- Function: one side's support between a robot's equipment shelf and the deck that carries a tall lamp column.
- Datum: x from the middle line, y from the column's axis, z from the floor.
- Below: shelf top z = 274, M5 screws driven from above at x = 163, y = ±50 and ±135.
- Above: a 45° bevel of the deck, fixed by M6 screws square to it at y = −170, 0 and 170. Their axis passes x = 170, z = 485. The bevel's underside follows x + z = 650.5 and is flat as far in as x = 159.3, where it bends into the level deck.
- Outside: body wall, inner face x = 178.8, with a seam at z = 363 to be backed.
- A rear cross frame joins its inside face at one end, z = 300 to 430.
- Load: up to 280 N along z at an end screw, either way.
- Dry interior with cable runs. 800 a year.

The support must be open enough for a screwdriver yet reach three points under the bevel. I cut it from 2 mm DC01 and fold it twice: a foot on the shelf and a 45° lip under the deck. It is 380 mm long and stands at x = 175.5, 3.3 mm inside the body wall.

Two large windows divide the upper part into three posts, one at each deck screw. The middle post is 72 mm wide and the end ones 42. Each window runs from 36 to 148 mm off centre, so a driver passes the lip straight down to the foot screws at 50 and 135.

The lip is 21 mm wide and holds pressed M6 nuts, since nobody can reach behind it once the deck is on. Its upper edge lies at x = 160.5, 1.2 mm short of the deck's bend. A lip of 24 mm would reach x = 158.5, 0.8 mm past the bevel's flat, and run 0.3 mm into the bend, so it couldn't lie flat. The nuts' centres are 10 mm from the lip's edge. The screw pulls 8 mm off an end post's sheet: 280 × 8 / 28 mm³ = 80 MPa. The sheet is unbroken behind the seam. The foot holes are 6.6 mm to take up welding error.

The part in CadQuery (millimetres):

```python
"""Deck support. Backs the seam and ends in three posts behind the bevel, between which a driver reaches its foot; y is from the column."""

import math
import cadquery as cq

SKIN_T, BRACKET_T, FRAME_T = 1.2, 2, 3
WIDE = {4: 5.4, 5: 6.6, 6: 7.6}  # screw: hole where folded or welded pieces meet
CLINCH = {3: (4.2, 6.3, 1.5), 4: (5.4, 7.9, 2), 5: (6.4, 8.7, 2), 6: (8.7, 11, 4)}  # nut: hole, body, height
HALF_W = 180
DECK_Z = 495
BEVEL = 20
BEVEL_PITCH = 170
SHELF_Z = 271
SHELF_TOP = SHELF_Z + FRAME_T
SUPPORT_X, SUPPORT_HALF, FOOT_X, FOOT_YS = 175.5, 190, 163, (-135, -50, 50, 135)
SIDES = (1, -1)  # the robot's left is +x
ROOT_HALF = math.sqrt(0.5)

BEVEL_YS = (-BEVEL_PITCH, 0, BEVEL_PITCH)


def windows(places, width, height, radius, reach=FRAME_T + 1):
    """Cutters for windows with round corners, reaching to both sides of the support's face."""
    return (
        cq.Workplane("YZ", origin=(SUPPORT_X - reach, 0, 0))
        .pushPoints(places)
        .rect(width, height)
        .extrude(2 * reach)
        .edges("|X")
        .fillet(radius)
    )


knee, lip = HALF_W + DECK_Z - BEVEL - (SKIN_T + BRACKET_T) / ROOT_HALF - SUPPORT_X, 15  # the lip ends short of the deck's bend

# The folded sheet; each bend's inside radius is its thickness
support = (
    cq.Workplane("XZ", origin=(0, SUPPORT_HALF, 0))
    .polyline([
        (FOOT_X - 10, SHELF_TOP),
        (SUPPORT_X, SHELF_TOP),
        (SUPPORT_X, knee),
        (SUPPORT_X - lip, knee + lip),
        (SUPPORT_X - lip - BRACKET_T * ROOT_HALF, knee + lip - BRACKET_T * ROOT_HALF),
        (SUPPORT_X - BRACKET_T, knee - BRACKET_T * math.tan(math.pi / 8)),
        (SUPPORT_X - BRACKET_T, SHELF_TOP + BRACKET_T),
        (FOOT_X - 10, SHELF_TOP + BRACKET_T),
    ])
    .close()
    .extrude(2 * SUPPORT_HALF)
)
support = (
    support.edges("|Y")
    .filter(lambda e: abs(e.Center().x - (SUPPORT_X - BRACKET_T)) < 0.01)
    .fillet(BRACKET_T)
)
support = support.edges("|Y and >X").fillet(2 * BRACKET_T)

support = support.cut(windows([(s * 92, DECK_Z) for s in SIDES], 112, 220, 15, reach=lip + 3))
support = support.cut(windows([(y, 312) for y in (-110, 0, 110)], 75, 40, 12))

# Foot screws
support = support.cut(
    cq.Workplane("XY", origin=(0, 0, SHELF_Z))
    .pushPoints([(FOOT_X, y) for y in FOOT_YS])
    .circle(WIDE[5] / 2)
    .extrude(2 * FRAME_T)
)

# Clinch nuts of the bevel screws
bevel = cq.Plane(
    origin=(HALF_W - BEVEL / 2, 0, DECK_Z - BEVEL / 2), xDir=(0, 1, 0), normal=(1, 0, 1)
)
support = support.cut(
    cq.Workplane(bevel)
    .pushPoints([(y, 0) for y in BEVEL_YS])
    .circle(CLINCH[6][0] / 2)
    .extrude(-8)
)

result = support
```
